Each drive wheel of a 5 kg household robot needs a body between axle and tread. Distances run outward from the outer bearing's face.
- Axle: 8 mm, ending at 10.7, with two flats 6.0 apart from 1.0 on and an M4 thread in its end. The bearing's inner ring is 12.5 mm across.
- Gearbox boss: 27 mm across, ending at 2.0, with an 18 mm opening round the axle. Keep hair out of it.
- Tread: soft, moulded on later; it needs a rim of 142 mm from 1.0 to 21.3.
- Outer cover: rests at 21.3. Its four hooks, 8 mm wide, sit at ±44 and ±26 mm from the axis and catch behind a ledge at 11.0.
- Load: 30 N, 0.65 N m, for moments 2.3 N m.
- Wet floors, grit.
- 60,000 a year.

Nylon is tough enough for sills and stands the heat of moulding the tread over it. At 60,000 a year a mould is the clear choice.

A 2.4 mm web starts at 11.0, where the hooks need their ledge, and four windows let them through. The mould parts there, and the rim tapers slightly both ways. Eight ribs, 1.8 mm thick, stiffen the web.

The central boss is 12.2 mm across, so it bears on the bearing's inner ring and not on its seal. The axle ends 0.3 mm short of the web, so a screw in its thread clamps the hub on that ring. The boss reaches 2 mm into the gearbox opening, and a ring round it keeps hair out. If the ring ended at 2.5, 0.5 mm outside the gearbox boss, it would leave a straight slit, through which hair reaches the hub's boss, one turn from the bearing. So it ends at 1.0, level with the rim, and laps 1 mm over the gearbox boss. Its bore is 28.6 mm there, which leaves a gap of 0.8 mm round that boss; with 30 mm the gap would be wider than the lap is long, and hair could still slant straight in. Now hair has to turn twice to reach the hub's boss, and once more to reach the bearing.

The flats carry 9.2 mm. Their edges see about 15 MPa at 0.65 N m, but 54 MPa at 2.3 N m, above moist nylon's yield of about 45 MPa. Once the edges give, the flats carry that torque at an even 36 MPa, but the fit may work loose: to be tested.

The model, in build123d:

```python
"""Wheel hub. Its axis is y, which runs outward; the outer bearing's face, the brief's datum, is at y = 96."""

import math
from build123d import *

SIDES = (1, -1)
WALL, SKIN, DRAFT = 2.4, 2.2, 0.6
RIM_R = 71
TYRE_Y = (97, 118.3)
COVER_Y, HUB_WEB = 119.5, 107
PRONGS = [(s * 44, t * 26) for s in SIDES for t in SIDES]
AXLE = dict(d=8, collar=10, start=70.5, seats=(78, 89), end=HUB_WEB - 0.3, flat=97, tapped=12)


def lean(height, degrees=DRAFT):
    return height * math.tan(math.radians(degrees))


def rect(u0, u1, v0, v1, r=0, grow=0):
    width, height = abs(u1 - u0) + 2 * grow, abs(v1 - v0) + 2 * grow
    with BuildSketch() as sketch:
        with Locations(((u0 + u1) / 2, (v0 + v1) / 2)):
            if r and r + grow > 0:
                RectangleRounded(width, height, r + grow)
            else:
                Rectangle(width, height)
    return sketch.sketch


def centred(u0, u1, half, r=0, grow=0):
    return rect(u0, u1, -half, half, r, grow)


def discs(centres, d):
    with BuildSketch() as sketch:
        with Locations(*centres):
            Circle(d / 2)
    return sketch.sketch


def disc(centre, d):
    return discs([centre], d)


def poly(*corners):
    """A polygon; a third number rounds that corner."""
    if sum(a[0] * b[1] - b[0] * a[1] for a, b in zip(corners, corners[1:] + corners[:1])) < 0:
        corners = corners[::-1]
    with BuildSketch() as sketch:
        Polygon(*[c[:2] for c in corners], align=None)
        for corner in corners:
            if len(corner) > 2:
                fillet(sketch.vertices().sort_by_distance(corner[:2])[0], corner[2])
    return sketch.sketch


def double_dee(d, across_flats):
    return disc((0, 0), d) & centred(-d, d, across_flats / 2)


def plane(axis, at):
    """Sketches across x are in (y, z), across y in (x, z), across z in (x, y)."""
    return {"x": Plane.YZ.offset(at), "y": Plane.XZ.offset(-at), "z": Plane.XY.offset(at)}[axis]


def prisms(axis, sketches, start, end, taper=0):
    """Sketches extruded along an axis from start to end, narrowing by the draft angle."""
    way = Vector(*[(end - start) * (axis == a) for a in "xyz"])
    solids = []
    for sketch in sketches if isinstance(sketches, list) else [sketches]:
        for face in sketch.faces():
            face = face.moved(plane(axis, start).location)
            solid = Solid.extrude(face, way)
            if taper:
                walls = [f for f in solid.faces() if abs(f.normal_at().dot(way.normalized())) < 0.5]
                solid = solid.draft(walls, Plane(face.center(), z_dir=way), taper)
            solids.append(solid)
    return solids


def pad(axis, sketches, start, end, taper=DRAFT):
    add(prisms(axis, sketches, start, end, taper))


def pocket(axis, sketches, mouth, floor, taper=DRAFT):
    add(prisms(axis, sketches, mouth, floor, taper), mode=Mode.SUBTRACT)


def bore(axis, centres, d, mouth, floor):
    pocket(axis, discs(centres, d), mouth, floor, 0)


def turned(axis, *profile, centre=(0, 0), mode=Mode.ADD):
    """A profile of (radius, level) revolved about a line along the axis."""
    base = plane(axis, 0)
    origin, way = base.from_local_coords(centre), Vector(*[axis == a for a in "xyz"])
    section = poly(*profile).face().moved(Plane(origin, x_dir=base.x_dir, z_dir=base.x_dir.cross(way)).location)
    revolve(section, Axis(origin, way), mode=mode)


RIM = [(RIM_R - lean(abs(y - HUB_WEB)), y) for y in (TYRE_Y[0], HUB_WEB, COVER_Y - SKIN)]
AXLE_FLATS = [(81.3, AXLE["seats"][1], AXLE["collar"] / 2 - 0.8), (AXLE["flat"], AXLE["end"], AXLE["d"] / 2 - 1)]  # from, to, level

inner, outer, face = TYRE_Y[0], COVER_Y - SKIN, HUB_WEB + WALL
with BuildPart() as hub:
    turned("y", (0, 96), (6.1, 96), (6.3, HUB_WEB), (RIM_R - 2.6, HUB_WEB), (RIM_R - 2.4, inner), *RIM,
           (RIM_R - 2.4, outer), (RIM_R - 2.6, face), (0, face))
    pad("y", disc((0, 0), 24) - disc((0, 0), 20.4), face, outer)
    pad("y", [rect(11, RIM_R - 2, -0.9, 0.9).moved(Rot(0, 0, 45 * k)) for k in range(8)], face, outer - 0.6)
    pad("y", disc((0, 0), 32.4) - disc((0, 0), 28.4), HUB_WEB, inner)  # ring against hair, laps 1 mm over the gearbox boss
    bore("y", [(0, 0)], AXLE["d"] + 0.12, 96, AXLE["flat"] + 0.5)
    pocket("y", double_dee(AXLE["d"] + 0.12, 2 * AXLE_FLATS[1][2] + 0.12), AXLE["flat"] + 0.5, HUB_WEB, 0)
    bore("y", [(0, 0)], 4.4, HUB_WEB, face)
    pocket("y", [rect(x - 4 * math.copysign(1, x), x + math.copysign(0.1, x), z - 4.3, z + 4.3) for x, z in PRONGS], face, HUB_WEB, 0)

result = hub.part
```
